A clear dome closes each end of a tubular underwater hull. This part holds one dome on and carries one end of the landing skid. Positions are (y, z) from the hull's axis, z up, in mm.

- Dome: flange 103 across; the bubble is 99.0 across where it leaves the flange. At depth the sea seats it.
- Two 4.2 stainless tie rods at (−46, 29) and (46, −29), in nylon bushes 5.45 outside with sleeves 4.5 long.
- Skid: an end face 50 wide, from z = −59.5 to −50, butts against the inner face. Two #6 screws at (±8, −54.75) sit in nylon bushes 4.75 outside, sleeves also 4.5 long.
- Side lamps, 61 across, stand at (±85, 0) and must stay clear.
- Load: half of a 72 N vehicle set down on its skid.
- Salt water. 600 a year.

Everything this part does lies in one plane, so it is a flat plate: 6061-T6, 5 mm thick, cut by laser. The thickness covers the bushes' 4.5 mm sleeves. The bush holes, 5.5 and 4.8, are drilled afterwards, because their fit matters more than the outline's.

The bore is 99.4, which clears the bubble by 0.2 all round and leaves a band about 1.7 wide to press on the dome's flange. The outside is 105, so the lamps stay 2 mm away.

Two ears reach out to the tie rods. Each ends in a 5.5 radius about its hole, which leaves 2.75 of metal round the outer side of the bush. Towards the bore it is less: the hole's centre is 54.38 from the axis, so 54.38 − 2.75 − 49.7 = 1.9 is left, the thinnest place in the plate. At the bottom the ring grows into a foot, flush with the skid's underside at −59.5, with 3.2 of metal between screw holes and bore. The 36 N from the skid is small for these sections.

Aluminium is light, but stainless rods would corrode it in salt water. The nylon bushes keep the metals apart, and the plate is hard anodised.

The model, in build123d:

```python
"""Retaining ring, lying flat: X and Y are the brief's y and z, from the hull's axis, and Z runs through the thickness."""

import math
from build123d import *

AXIS_HEIGHT = 93.5  # the hull's axis, above the level from which SKID_Z and SKID_SCREW_Z are measured
RETAINER_D, RETAINER_BORE, RETAINER_T, RETAINER_EAR = 105, 99.4, 5, 11
RODS = [(-46, 29), (46, -29)]
ROD_BUSH_D = 5.5
SKID_BUSH_D = 4.8
SKID_Z = 34
SKID_T = 9.5
SKID_SCREW_Y, SKID_SCREW_Z = 8, SKID_Z + SKID_T / 2
BALLAST_Y = 60.3
BALLAST_W = 16
SKID_HALF = BALLAST_Y - BALLAST_W / 2 + 0.1
SKID_PLAN = [(66, 25, 0), (76, 25, 6), (97, SKID_HALF, 5), (250, SKID_HALF, 5), (268, 25, 6), (286, 25, 0)]
ON_BASE = (Align.CENTER, Align.CENTER, Align.MIN)
SIDES = (-1, 1)  # port, starboard


def boss(d, z0, z1, at=((0, 0),), mode=Mode.ADD):
    with Locations(*[(x, y, min(z0, z1)) for x, y in at]):
        Cylinder(d / 2, abs(z1 - z0), align=ON_BASE, mode=mode)


def bore(d, z0, z1, at=((0, 0),)):
    boss(d, z0, z1, at, Mode.SUBTRACT)


def outline(corners):
    """A flat face through corners (u, v) or (u, v, radius)."""
    clockwise = sum(a[0] * b[1] - b[0] * a[1] for a, b in zip(corners, [*corners[1:], corners[0]])) < 0
    face = Face(Wire.make_polygon([c[:2] for c in corners[:: -1 if clockwise else 1]]))
    for u, v, radius in (c for c in corners if len(c) > 2 and c[2]):
        face = face.fillet_2d(radius, [face.vertices().sort_by_distance((u, v, 0))[0]])
    return face if face.normal_at().Z > 0 else -face


SKID_SCREWS = [(s * SKID_SCREW_Y, SKID_SCREW_Z - AXIS_HEIGHT) for s in SIDES]

sole, half = SKID_Z - AXIS_HEIGHT, SKID_PLAN[0][1]
foot = outline([(-half, sole, 3), (half, sole, 3), (half + 1, -46, 6), (38, -35), (-38, -35), (-half - 1, -46, 6)])
reach = math.hypot(*RODS[0])
ear = outline([(reach - 12, -19.8), (reach + RETAINER_EAR / math.sqrt(2), 0, RETAINER_EAR / 2), (reach - 12, 19.8)])
with BuildPart() as ring:
    boss(RETAINER_D, 0, RETAINER_T)
    extrude([foot, *[Rot(0, 0, math.degrees(math.atan2(z, y))) * ear for y, z in RODS]], RETAINER_T)
    bore(RETAINER_BORE, 0, RETAINER_T)
    bore(ROD_BUSH_D, 0, RETAINER_T, RODS)
    bore(SKID_BUSH_D, 0, RETAINER_T, SKID_SCREWS)

result = ring.part
```
